One piece must carry a motor's rear bearing, brake and resolver on one axis. Stations are mm behind the mounting face; y points to the connectors.

- Rear shield: 132 H7 bore from 148, seat at 163, four M6 x 35 at 26° on a 155 circle, ending at 154.
- Brake: 104 across, on a 0.8 bearing retainer at 152.25; four M5 at 45° and a 5 mm dowel at 270°, on an 88 circle.
- Bearing: 62 x 16, from 152.
- Resolver: 52.4 across, 171.9 to 197.9; three M4 at 0° on an 80 circle, on bosses at 197.5.
- Lid: seat at 197.5, 140 spigot from 191, four M4 at 64° on the 155 circle.
- Signal connector: y 75.8, station 178.5; 18 port, four M3 on a 19.8 square.
- Harness plug, 11.5 x 4.9, passes at radius 57.5, 80°; its socket's M4 is at radius 40, 60°.

Loads: 280 N, 22 N m. IP65. 12,000 a year.

Brake, bearing and spigot must share an axis, so all three are turned from the front in one clamping. The resolver's seat and the lid's bore follow from the rear. The body is die-cast in A380, since its ribs, bosses and pockets would cost too much to cut 12,000 times a year.

The bearing bore is 0.25 mm shallower than the bearing, so a plate under the brake can press on the ring. At 3 N m the M5 screws pull about 3 kN each; friction holds 4 × 3,000 × 0.1 × 0.044 = 53 N m against 22.

The resolver stands in a hub with a wall of about 4.5 mm, braced by six 4 mm ribs. An O-ring groove 1.55 mm deep squeezes a 2 mm cord by about a fifth and leaves a guiding land on each side.

The M6 heads sit in recesses at 189, which gives 9 mm of thread. A 16 x 7.5 mm window lets the plug through.

CAD program (CadQuery, mm):

```python
"""Rear housing."""

from math import cos, radians, sin, tan
import cadquery as cq

EDGE_R = 4
BODY_END_Z = 163
DRAFT = 0.6
DEEP_DRAFT = 1.3
CORE_DRAFT = 1.5
STOCK = 0.5
LEAD_IN = 0.5
RIB_T = 4
OPENING_D = 132
HOUSING_AF, HOUSING_FLAT, HOUSING_CREASE = 153, 77, 52.5
HOUSING_END_Z = 197.5
LID_SEAM_R = 2
HOUSING_PCD, HOUSING_ANGLE, HOUSING_SEAT_Z = 155, 26, 189
LID_ANGLE = 64
LID_SPIGOT_D = 140
LID_SPIGOT_Z = 191
HOUSING_NOSE_Z, NOSE_FLOOR_Z, DISH_FLOOR_Z, RESOLVER_HUB_Z = 147, 151.5, 156.5, 188
LEAD_HOLE_L, LEAD_HOLE_W, LEAD_HOLE_R, LEAD_HOLE_ANGLE = 16, 7.5, 57.5, 80  # window that passes the harness plug
GROOVE_W = 2.65
GROOVE_DEPTH = 1.55
HOUSING_GROOVE_Z = 156.5
FIT = 0.04
HOUSING_FIT = 0.03
SIGNAL = dict(name="signal plug", z=178.5, seat=75.8, flange=26, pitch=19.8, foot=8, rise=29, barrel=25, nose=37)
PORT_D = 18
PORT_DEPTH = 10
PAD_W = 33
SOCKET_ANGLE = 60
REAR_BEARING, REAR_BEARING_Z = (30, 62, 16), 152  # 6206
BRAKE_D = 104
BRAKE_PCD = 88
DOWEL_D = 5
DOWEL_ANGLE = 270
BEARING_NIP = 0.25  # the rear bearing stands so far out of its bore; 0.1 with the narrowest ring
BRAKE_FLOOR_Z = REAR_BEARING_Z + BEARING_NIP
RESOLVER_D = 52.4
RESOLVER_L = 26
CLAMP_PCD = 80
CLAMP_ANGLE = 0
CLAMP_PRESS = 0.4  # the resolver stands so far above the clamp's bosses
RESOLVER_Z = HOUSING_END_Z + CLAMP_PRESS - RESOLVER_L
REAR_CLIP_Z = REAR_BEARING_Z + REAR_BEARING[2]
DOWEL_PRESS = 0.02
M5_CLEAR = 5.5
SMALL_TAP = (4, 0.7, 9, 11)
PORT_TAP = (3, 0.5, 4.8, 5.6)  # blind, since they lie outside the connectors' O-rings


def polar(r, angle):
    return r * cos(radians(angle)), r * sin(radians(angle))


def circle_of(pcd, count, angle):
    return [polar(pcd / 2, angle + k * 360 / count) for k in range(count)]


def level(z):
    return cq.Plane.XY(origin=(0, 0, z))


def rounded(corners, plane):
    """A closed outline through corners (u, v), or (u, v, radius) where it is rounded."""
    points = [plane.toWorldCoords(c[:2]) for c in corners]
    face = cq.Face.makeFromWires(cq.Wire.makePolygon(points, close=True))
    for point, corner in zip(points, corners):
        if len(corner) == 3:
            vertex = min(face.Vertices(), key=lambda v: (v.Center() - point).Length)
            face = face.fillet2D(corner[2], [vertex])
    return face.outerWire()


def section(*corners):
    """A round piece, by the corners (radius, z) of half its section."""
    outline = rounded(corners, cq.Plane.XZ())
    return cq.Workplane("XZ").newObject([outline]).toPending().revolve(360, (0, 0, 0), (0, 1, 0))


def four_times(quarter):
    """The corners of a quarter, repeated round the axis."""
    return [(c * x - s * y, s * x + c * y, *r) for c, s in ((1, 0), (0, 1), (-1, 0), (0, -1)) for x, y, *r in quarter]


def inset(corners, depth):
    """Rounded corners, counter-clockwise, moved inward by depth."""
    points, moved = [cq.Vector(*c[:2]) for c in corners], []
    for k, corner in enumerate(corners):
        before = (points[k] - points[k - 1]).normalized()
        after = (points[(k + 1) % len(points)] - points[k]).normalized()
        p = points[k] + cq.Vector(0, 0, 1).cross(before + after) * (depth / (1 + before.dot(after)))
        moved.append((p.x, p.y, corner[2] - depth * (1 if before.cross(after).z > 0 else -1)))
    return moved


def drafted(corners, start, end, angle, blend):
    """A prism from z = start up to z = end that narrows by angle; blend rounds the edges of its narrow end."""
    narrow = inset(corners, (end - start) * tan(radians(angle)))
    prism = cq.Solid.makeLoft([rounded(corners, level(start)), rounded(narrow, level(end))], True)
    return cq.Workplane(obj=prism).faces(">Z").edges().fillet(blend)


def lobed(side, flat, crease, edge_r, crease_r):
    return four_times([(side, flat, edge_r), (crease, crease, crease_r), (flat, side, edge_r)])


HOUSING_HOLES, LID_HOLES = circle_of(HOUSING_PCD, 4, HOUSING_ANGLE), circle_of(HOUSING_PCD, 4, LID_ANGLE)
BRAKE_HOLES, CLAMP_HOLES = circle_of(BRAKE_PCD, 4, 45), circle_of(CLAMP_PCD, 3, CLAMP_ANGLE)
DOWEL_HOLE = polar(BRAKE_PCD / 2, DOWEL_ANGLE)
SOCKET_HOLE = polar(CLAMP_PCD / 2, SOCKET_ANGLE)
HOUSING_OUTLINE = lobed(HOUSING_AF / 2, HOUSING_FLAT / 2, HOUSING_CREASE, EDGE_R, 3)
CORNER_POCKET = [(73.8, 11, 1.7), (73.8, 37, 3), (54.5, 48.2, 1.7), (65.2, 31.7, 30)]


def mirrored(corners):
    """The same outline on the other side of the diagonal."""
    return [(y, x, r) for x, y, r in corners[::-1]]


def placed(shape, spots, plane):
    """Copies of a shape on spots of a plane."""
    return cq.Workplane(plane).pushPoints(spots).eachpoint(lambda loc: shape.moved(loc), useLocalCoordinates=True)


def cones(spots, z, r_low, r_high, height):
    """Upright cones that begin at z."""
    return placed(cq.Solid.makeCone(r_low, r_high, height), spots, level(z))


def tapped(tap):
    """Cutter for a blind tapped hole, from z = 0 down."""
    d, pitch, thread, drilled = tap
    core = (d - pitch) / 2
    return section((0, 0), (0, -drilled - core * tan(radians(31))), (core, -drilled), (core, -thread), (d / 2, -thread), (d / 2, 0)).val()


def ribs(count, angle, r_in, r_out, floor, *skyline):
    """Drafted radial ribs on a floor; skyline gives their upper edge by (radius, z)."""
    return (
        cq.Workplane(level(floor - 1))
        .polarArray((r_in + r_out) / 2, angle, 360, count)
        .rect(r_out - r_in, RIB_T)
        .extrude(skyline[0][1] - floor + 2, taper=CORE_DRAFT)
        .intersect(section((r_in, floor - 1), (r_out, floor - 1), *skyline[::-1]))
    )


def port_plane(plug):
    """The seat of a connector: z out of the motor, y toward the front."""
    return cq.Plane(origin=(0, plug["seat"], plug["z"]), xDir=(1, 0, 0), normal=(0, 1, 0))


def port_screws(plug):
    return [(u * plug["pitch"] / 2, v * plug["pitch"] / 2) for u, v in ((1, 1), (-1, 1), (-1, -1), (1, -1))]


REAR_BORE_R = REAR_BEARING[1] / 2 + 0.005
BRAKE_SEAT_R, RESOLVER_SEAT_R, HOUSING_SPIGOT_R = (BRAKE_D + FIT) / 2, (RESOLVER_D + FIT) / 2, (OPENING_D - HOUSING_FIT) / 2


def mouth(r, z, way):
    """The lead-in of a bore of radius r that opens at z and runs along way."""
    return [(r + LEAD_IN, z), (r, z + way * LEAD_IN)]


def nose(r, z, way):
    """The lead-in of a spigot of radius r that begins at z and runs along way."""
    return [(r - LEAD_IN, z), (r, z + way * LEAD_IN)]


HOUSING_SPIGOT = [*nose(HOUSING_SPIGOT_R, HOUSING_NOSE_Z, 1), (HOUSING_SPIGOT_R, BODY_END_Z), (88, BODY_END_Z)]
BRAKE_SEAT = [*mouth(BRAKE_SEAT_R, HOUSING_NOSE_Z, 1), (BRAKE_SEAT_R, BRAKE_FLOOR_Z), (29, BRAKE_FLOOR_Z)]
REAR_BEARING_BORE = [*mouth(REAR_BORE_R, BRAKE_FLOOR_Z, 1), (REAR_BORE_R, REAR_CLIP_Z), (26.5, REAR_CLIP_Z)]
RESOLVER_SEAT = [*mouth(RESOLVER_SEAT_R, RESOLVER_HUB_Z, -1), (RESOLVER_SEAT_R, RESOLVER_Z), (22.5, RESOLVER_Z)]
LID_BORE = [(LID_SPIGOT_D / 2 + 0.8, HOUSING_END_Z), (LID_SPIGOT_D / 2, HOUSING_END_Z - 1.5), (LID_SPIGOT_D / 2, LID_SPIGOT_Z - 0.5), (LID_SPIGOT_D / 2 - 3, LID_SPIGOT_Z - 0.5)]


def bored(contour, r_in=0):
    """What a boring bar takes: all inside the contour."""
    return section((r_in, contour[0][1]), *contour, (r_in, contour[-1][1]))


def turned(contour):
    """What a turning tool takes: all outside the contour, with its nose radius at the shoulder."""
    return section(*contour[:-2], (*contour[-2], 0.4), contour[-1], (contour[-1][0], contour[0][1]))


def faced(z, way, r_out=125):
    """The stock on a face at z that looks along way."""
    return section((0, z), (r_out, z), (r_out, z + way * 2), (0, z + way * 2))


def groove(r, z):
    return section((r - GROOVE_DEPTH, z), (r + 1, z), (r + 1, z + GROOVE_W), (r - GROOVE_DEPTH, z + GROOVE_W))


def lead_hole(z, height):
    """Cutter for the window for the leads, from its narrow front end at z."""
    grow = height * tan(radians(CORE_DRAFT))
    return (
        cq.Workplane("XY", origin=(*polar(LEAD_HOLE_R, LEAD_HOLE_ANGLE), z))
        .slot2D(LEAD_HOLE_L, LEAD_HOLE_W, LEAD_HOLE_ANGLE + 90)
        .workplane(offset=height)
        .slot2D(LEAD_HOLE_L + 2 * grow, LEAD_HOLE_W + 2 * grow, LEAD_HOLE_ANGLE + 90)
        .loft(ruled=True)
    )


def recess_outline(z, r):
    """Two slots of radius r that spread from a housing screw, at 12 and 76 degrees."""
    a, b = polar(16, 12), polar(16, 76)

    def rim(center, angle):
        x, y = polar(r, angle)
        return center[0] + x, center[1] + y

    return (
        cq.Workplane("XY", origin=(*HOUSING_HOLES[0], z))
        .moveTo(*polar(r, 166))
        .threePointArc(polar(r, 224), polar(r, 282))
        .lineTo(*rim(a, -78))
        .threePointArc(rim(a, 12), rim(a, 102))
        .lineTo(*polar(r / sin(radians(32)), 44))
        .lineTo(*rim(b, -14))
        .threePointArc(rim(b, 76), rim(b, 166))
        .close()
        .val()
    )


def screw_recess(z, height):
    """Cutter for the recess of a housing screw's head, from its seat up."""
    r = 10.6 / 2
    outlines = [recess_outline(z, r), recess_outline(z + height, r + height * tan(radians(CORE_DRAFT)))]
    return cq.Workplane(obj=cq.Solid.makeLoft(outlines, True))


def rear_housing_casting():
    front, back, tip = BODY_END_Z - STOCK, HOUSING_END_Z + STOCK, HOUSING_NOSE_Z - STOCK
    housing = drafted(HOUSING_OUTLINE, front, back, DRAFT, LID_SEAM_R)
    housing = housing.union(section((0, tip), (OPENING_D / 2 + 0.3, tip), (OPENING_D / 2 + 0.7, front), (0, front)))
    # Resolver space round the hub
    housing = housing.cut(
        section((0, back + 1), (0, RESOLVER_HUB_Z + STOCK), (30.5, RESOLVER_HUB_Z + STOCK), (31, RESOLVER_Z + STOCK, 1.5), (34.5, RESOLVER_Z + STOCK, 2), (35.1, DISH_FLOOR_Z, 2), (55.3, DISH_FLOOR_Z, 1.5),
                (55.6, NOSE_FLOOR_Z, 1), (61.8, NOSE_FLOOR_Z, 1), (62.3, BODY_END_Z + 3.5, 1.5), (LID_SPIGOT_D / 2 - 1.8, BODY_END_Z + 3.5, 1.5), (LID_SPIGOT_D / 2 - 1, back + 1))
    )
    housing = housing.union(ribs(6, CLAMP_ANGLE, 29, 65, NOSE_FLOOR_Z, (29, 186), (44, 186), (65, 164)))
    housing = housing.union(cones([*CLAMP_HOLES, SOCKET_HOLE], DISH_FLOOR_Z - 1, 4.7, 4, back - DISH_FLOOR_Z + 1))
    # webs from these bosses to the hub
    webs = [*circle_of(CLAMP_PCD - 9, 3, CLAMP_ANGLE), polar((CLAMP_PCD - 9) / 2, SOCKET_ANGLE)]
    housing = housing.union(cones(webs, DISH_FLOOR_Z - 1, 4.2, 3.7, RESOLVER_Z - DISH_FLOOR_Z))
    # Cored seats of the brake, the bearing and the resolver
    housing = housing.cut(
        section((0, tip), (BRAKE_SEAT_R - 0.3, tip), (BRAKE_SEAT_R - 0.6, BRAKE_FLOOR_Z - STOCK), (REAR_BORE_R - 0.3, BRAKE_FLOOR_Z - STOCK), (REAR_BORE_R - 0.8, REAR_CLIP_Z - STOCK),
                (27.4, REAR_CLIP_Z - STOCK), (27.2, REAR_CLIP_Z + 1), (23.7, REAR_CLIP_Z + 1), (23.4, RESOLVER_Z + STOCK), (RESOLVER_SEAT_R - 0.7, RESOLVER_Z + STOCK),
                (RESOLVER_SEAT_R - 0.3, RESOLVER_HUB_Z + 1), (0, RESOLVER_HUB_Z + 1))
    )
    # Recesses for the housing screws' heads, and pockets in the eight corners
    for cutter in (
        screw_recess(HOUSING_SEAT_Z, 10),
        drafted(CORNER_POCKET, front, HOUSING_SEAT_Z - 4, DEEP_DRAFT, 0.6),
        drafted(mirrored(CORNER_POCKET), front, HOUSING_END_Z - 6.5, DEEP_DRAFT, 0.6),
    ):
        for k in range(4):
            housing = housing.cut(cutter.rotate((0, 0, 0), (0, 0, 1), 90 * k))
    # Cored holes: housing screws, beside their recesses, under the bosses, and the window for the leads
    housing = housing.cut(cones(HOUSING_HOLES, HOUSING_SEAT_Z - 4, 3.35, 3.2, 4))
    beside = circle_of(HOUSING_PCD - 5, 4, HOUSING_ANGLE - 9) + circle_of(HOUSING_PCD - 6, 4, HOUSING_ANGLE + 8)
    housing = housing.cut(cones(beside, back - 9, 1.4, 1.8, 9))
    housing = housing.cut(cones([*CLAMP_HOLES, SOCKET_HOLE], BRAKE_FLOOR_Z - STOCK, 3, 2, 22))
    return housing.cut(lead_hole(tip, DISH_FLOOR_Z + 0.5 - tip))


def make_rear_housing():
    housing = rear_housing_casting()
    for cutter in (
        faced(HOUSING_NOSE_Z, -1), turned(HOUSING_SPIGOT), groove(HOUSING_SPIGOT_R, HOUSING_GROOVE_Z), bored(BRAKE_SEAT), bored(REAR_BEARING_BORE),
        faced(HOUSING_END_Z, 1), bored(LID_BORE, 60), faced(RESOLVER_HUB_Z, 1, r_out=32), bored(RESOLVER_SEAT),
    ):
        housing = housing.cut(cutter)
    housing = housing.cut(placed(tapped(SMALL_TAP), [*LID_HOLES, *CLAMP_HOLES, SOCKET_HOLE], level(HOUSING_END_Z)))
    brake_floor = cq.Workplane(level(BRAKE_FLOOR_Z))
    housing = housing.cut(brake_floor.pushPoints(BRAKE_HOLES).circle(M5_CLEAR / 2).extrude(6))
    housing = housing.cut(cq.Workplane(level(BRAKE_FLOOR_Z)).pushPoints([DOWEL_HOLE]).circle((DOWEL_D - DOWEL_PRESS) / 2).extrude(6))
    # Seat, port and screw holes of the signal connector
    seat = port_plane(SIGNAL)
    housing = housing.cut(cq.Workplane(seat).rect(PAD_W, 40).extrude(2))
    housing = housing.cut(cq.Workplane(seat).circle(PORT_D / 2).extrude(-PORT_DEPTH))
    return housing.cut(placed(tapped(PORT_TAP), port_screws(SIGNAL), seat))


result = make_rear_housing()
```
